At each corner of a flat steel lifting frame, a link pushes up from below. Two of these pieces straddle the link's end and pass its force into the frame. There are four corners, so eight per machine and 1,600 a year.

Take the link's upper pin axis as datum. The frame's underside is 26.5 mm above it, with at least 70 mm of flat length there. The link is 15 mm thick with an end radius of 19 mm, and needs 1 mm of play each side. The pin is ground to 19.96 mm; it turns in the link's bush and must not turn in your piece. Worst load is 3.5 kN, pressing each piece up against the frame, when the machine brakes down a ramp with a full rack. The frame is S355 and 15 mm thick. Dry indoor use.

The load only presses the piece against the frame, so a flat plate does it: 8 mm S355, laser-cut and welded on, the same steel as the frame.

Round the pin it has a 19 mm radius, matching the link's end. From there the sides widen to a 46 mm foot, which gives more weld length. The eye's centre is 26.5 mm below the foot.

Pressure in the eye is 3,500 / (20 × 8) = 22 MPa, and across the 38 mm wide neck about 12 MPa, so 8 mm is ample.

The eye is finished to 19.93 mm, which grips the pin with 0.03 mm of press. It is reamed in line with its neighbour's after welding, because weld shrinkage would otherwise leave the two eyes out of line.

The part in CadQuery (millimetres):

```python
"""Lift lug, lying flat: the pin's axis is z, and the frame is toward +y."""

import cadquery as cq

PLAY = 0.04  # the pin is ground this much under 20
TIGHT = 0.03  # press fit
FORK_T = 8
EYE_R = 19
PIN_D = 20
LUG_DROP = 26.5
LUG_W = 46
PIN_SEAT = PIN_D - PLAY - TIGHT


lug = (
    cq.Workplane("XY")
    .moveTo(-EYE_R, 0)
    .threePointArc((0, -EYE_R), (EYE_R, 0))
    .lineTo(LUG_W / 2, LUG_DROP)
    .lineTo(-LUG_W / 2, LUG_DROP)
    .close()
    .extrude(FORK_T / 2, both=True)
    .faces(">Z")
    .workplane(origin=(0, 0, 0))
    .hole(PIN_SEAT)
)

result = lug
```
